Sliding on a steel nozzle, this part pushes used pipette tips off with up to 30 N. Take the nozzle's axis and the front face of its 8.2 mm collar, which is the part's rear stop, as datum: the shank ahead is 5.3 mm with a 5 mm bead at its end, and a seated tip's 5.35 mm mouth rests 15 mm ahead. A 3 mm push rod, free to leave, meets the part 2 mm behind the datum and 6.2 mm below the axis; a spring-loaded rod with an M2 stud 3.6 mm long screws in from behind, its shoulder 4.5 mm behind the datum, 6.1 mm above and, seen from behind, 2.8 mm to the left. It moves 5.4 mm forward without added oil, gets wiped with alcohol, and 800 a year are wanted.

Both rods act beside the nozzle, so the part is a tube with two gussets. The push rod's offset gives 30 × 6.2 = 186 N mm; over the tube's 15 mm length that is about 12 N of side load at each end, which acetal on steel takes dry.

The gussets are awkward to machine, so I mould it. It parts where they are widest, and the tube tapers 0.7° from 7.9 mm. The bore is reamed afterwards to 5.4 mm, 0.05 mm clear of the shank on each side, because moulding alone wouldn't hold that fit.

The lower gusset ends in a 4 mm pad for the push rod. The upper one ends in a 4.8 mm boss, tapped M2 to 4 mm for the 3.6 mm stud. Both run about 10 mm along the tube to spread the load, and are cut back to 8.6 mm round the collar.

The part in build123d (millimetres):

```python
"""Ejector sleeve.

z runs forward from its rear face, which lies on the datum at the rear stop; y points down.
The places from nozzle_x to ejector_z are the module's: there z points up, and x is taken from the motor's axis.
"""

import math
from build123d import *

lead_in = 0.3
nozzle_x = -21.2
rod_z = -6.2
ejector_x, ejector_z = -24, 6.1
sleeve_d, sleeve_length, sleeve_bore, draft_angle = 7.9, 15, 5.4, 0.7
boss_d, boss_back = 4.8, 4.5
gusset_back, gusset_length, gusset_point, gusset_lean, gusset_root, gusset_end = 2, 10.7, 3.1, 1.1, 0.65, 0.06
pad_d, pad_thick, collar_room_d = 4, 1.5, 8.6
boss_tap = ((2, 4), (1.6, 4.6))  # M2; it ends well under the gusset's slope
UP = (0, 0, 1)


def half_section(*corners):
    """The sketch of a round piece about z, through (radius, z) corners."""
    with BuildSketch(Plane.XZ) as section:
        Polygon(*corners, align=None)
    return section.sketch


def hole(*steps, chamfer=0):
    """A stepped hole along +z from its mouth; each step is (diameter, depth), the widest first."""
    mouth = steps[0][0] / 2
    corners, start = [(0, 0), (mouth + chamfer, 0)] + [(mouth, chamfer)] * (chamfer > 0), None
    for d, depth in steps:
        corners += [(d / 2, start)] * (start is not None) + [(d / 2, depth)]
        start = depth
    with BuildPart() as room:
        revolve(half_section(*corners, (0, start)), Axis.Z)
    return room.part


def sink(spots, way, *steps, chamfer=0):
    """Cuts such a hole into the piece being built, at each spot."""
    room = hole(*steps, chamfer=chamfer)
    with Locations(*[Plane(spot, z_dir=way).location for spot in spots]):
        add(room, mode=Mode.SUBTRACT)


def gusset_section(eye, eye_d, z, size=1.0, lean=0.0):
    """A gusset cut across at z: round at its eye, narrower where it enters the sleeve, and shrunk by size toward its point."""
    r, root, root_half = eye_d / 2, sleeve_bore / 2 - lead_in, gusset_root * eye_d / 2
    reach, point = eye.length, Vector(gusset_point, lean)
    corners = [point + (Vector(p) - point) * size for p in ((root, root_half), (reach, r), (reach + r, 0), (reach, -r), (root, -root_half))]
    with BuildSketch(Plane.XY.offset(z).rotated((0, 0, math.degrees(math.atan2(eye.Y, eye.X))))) as section:
        with BuildLine():
            ThreePointArc(*corners[1:4])
            Polyline(corners[3], corners[4], corners[0], corners[1])
        make_face()
    return section.sketch


def collar_room():
    """The room that the gussets leave round the nozzle's collar."""
    return half_section((0, 0), (collar_room_d / 2, 0), (collar_room_d / 2 + lead_in, -boss_back), (0, -boss_back))


def sleeve_moulding():
    """The sleeve without its holes. It parts where the gussets are widest."""
    slope = math.tan(math.radians(draft_angle))
    r, front_r = sleeve_d / 2, sleeve_d / 2 - sleeve_length * slope
    boss, pad = Vector(ejector_x - nozzle_x, -ejector_z), Vector(0, -rod_z)
    with BuildPart() as sleeve:
        revolve(half_section((0, 0), (r, 0), (front_r, sleeve_length - lead_in), (front_r - lead_in, sleeve_length), (0, sleeve_length)), Axis.Z)
        # Upper gusset, with the boss for the ejector rod
        loft([gusset_section(boss, boss_d, -boss_back, 0.96), gusset_section(boss, boss_d, -gusset_back),
              gusset_section(boss, boss_d, gusset_length, gusset_end, gusset_lean)], ruled=True)
        # Lower gusset, whose pad the push rod meets
        loft([gusset_section(pad, pad_d, -gusset_back), gusset_section(pad, pad_d, pad_thick - gusset_back, 0.96),
              gusset_section(pad, pad_d, gusset_length, gusset_end)], ruled=True)
        revolve(collar_room(), Axis.Z, mode=Mode.SUBTRACT)
    return sleeve.part


with BuildPart() as sleeve:
    add(sleeve_moulding())
    sink([(0, 0, 0)], UP, (sleeve_bore, sleeve_length), chamfer=lead_in)
    sink([(ejector_x - nozzle_x, -ejector_z, -boss_back)], UP, *boss_tap)

result = sleeve.part
```
